Job: the straight, visible part of a robot's forearm, between an elbow flange and a wrist plug. Lengths run from the floor of the flange's socket.
- Elbow flange: socket of 74.5 mm, 26.5 mm deep. A 3 mm pin stands 3.5 mm out of its floor, parallel to the axis, at radius 35.55 mm.
- Wrist plug: 69.44 mm in diameter and 22 mm long; its 75 mm collar begins at 266.7 mm. A 3 mm radial pin goes into it at 256.7 mm, on the same side as the first pin.
- The outside should run flush into the collar.
- Four wires pass through and are taped to the wall.
- 5 kg hung 0.2 m beyond the wrist end may bend it by 0.1 mm at most, measured at the load.
- Up to 300 Nm of bending at the elbow end in a hard stop.

To run flush with the collar the tube is 75 mm outside. A 3 mm wall is enough: the second moment is 440,000 mm⁴, and the 5 kg load bends it by about 0.05 mm. Drawn 6063 tube comes close to this section, so only the ends are turned.

The two ends differ. At the elbow the outside is turned to 74.44 mm over 26.7 mm, to be bonded inside the socket; the remaining 2.7 mm wall sees 28 MPa at 300 Nm, before the notch. At the wrist the bore is opened to 69.5 mm for 23 mm, so the plug is bonded inside and the outside stays at 75 mm.

Each end is clocked by its pin. A notch, 3.05 mm wide and 5.5 mm deep, slips over the one in the floor, and a 3.03 mm hole lets the other through.

The model, in FreeCAD:

```python
"""Forearm tube."""

import math
import FreeCAD as App
import Part
from FreeCAD import Vector

FOREARM = 392.2
ELBOW_OFFSET = 131
WRIST_2_OFFSET = 99.7
SLIP = 0.015  # round the wrist plug's pin, on the radius
BOND = 0.03  # glue line
LEAD_IN = 0.5
PIN_D, PIN_PROUD = 3, 3.5  # clocks the tube, by d and proud
LARGE_SEAM = -62.5
SMALL_SEAM = -46.7
WRIST_PORT = WRIST_2_OFFSET + SMALL_SEAM
BEND_PORT = ELBOW_OFFSET + LARGE_SEAM
TUBE_R, TUBE_WALL, TUBE_SOCKET = 37.5, 3, 37.25
TUBE_FLARE, TUBE_END, TUBE_COLLAR = 27.5, 1, 3
TUBE_PLUG, TUBE_PIN = 22, 10
TUBE_SKIM = 0.25  # turned out of the forearm's tube for its plug


def chamfered(profile):
    """The corners of a profile of (r, z) or (r, z, chamfer)."""
    corners = []
    for k, (r, z, *size) in enumerate(profile):
        for other in (profile[k - 1], profile[(k + 1) % len(profile)]) if size else ():
            share = size[0] / math.dist((r, z), other[:2])
            corners.append((r + (other[0] - r) * share, z + (other[1] - z) * share))
        if not size:
            corners.append((r, z))
    return corners


def section(profile):
    """A half section, to be revolved about z."""
    points = [Vector(r, 0, z) for r, z in chamfered(profile)]
    return Part.Face(Part.makePolygon(points + points[:1]))


ROOT_NOTCH_WIDTH = PIN_D + 0.05
ROOT_NOTCH_DEPTH = PIN_PROUD + 2
FOREARM_TUBE_LENGTH = FOREARM - BEND_PORT - TUBE_END - WRIST_PORT - TUBE_COLLAR


def tube_end():
    fit, length = TUBE_SOCKET - BOND, TUBE_FLARE - TUBE_END + 0.2
    return [(TUBE_R - TUBE_WALL, 0, 0.3), (fit, 0, LEAD_IN), (fit, length), (TUBE_R, length + 0.3)]


def forearm_tube_profile():
    end = FOREARM_TUBE_LENGTH
    bore = TUBE_R - TUBE_WALL
    return tube_end() + [(TUBE_R, end, 0.3), (bore + TUBE_SKIM, end, LEAD_IN), (bore + TUBE_SKIM, end - TUBE_PLUG - 1), (bore, end - TUBE_PLUG - 2)]


tube = section(forearm_tube_profile()).revolve(Vector(0, 0, 0), Vector(0, 0, 1), 360)

pin_hole = Part.makeCylinder(
    PIN_D / 2 + SLIP, TUBE_WALL + 1.1,
    Vector(-TUBE_R - 0.1, 0, FOREARM_TUBE_LENGTH - TUBE_PIN), Vector(1, 0, 0))

notch = Part.makeBox(
    TUBE_WALL + 1, ROOT_NOTCH_WIDTH, 2 * ROOT_NOTCH_DEPTH,
    Vector(-TUBE_R, -ROOT_NOTCH_WIDTH / 2, -ROOT_NOTCH_DEPTH))
notch = notch.makeFillet(1.25, [e for e in notch.Edges if e.BoundBox.XLength > 1])

result = tube.cut(pin_hole).cut(notch)
Part.show(result)
```
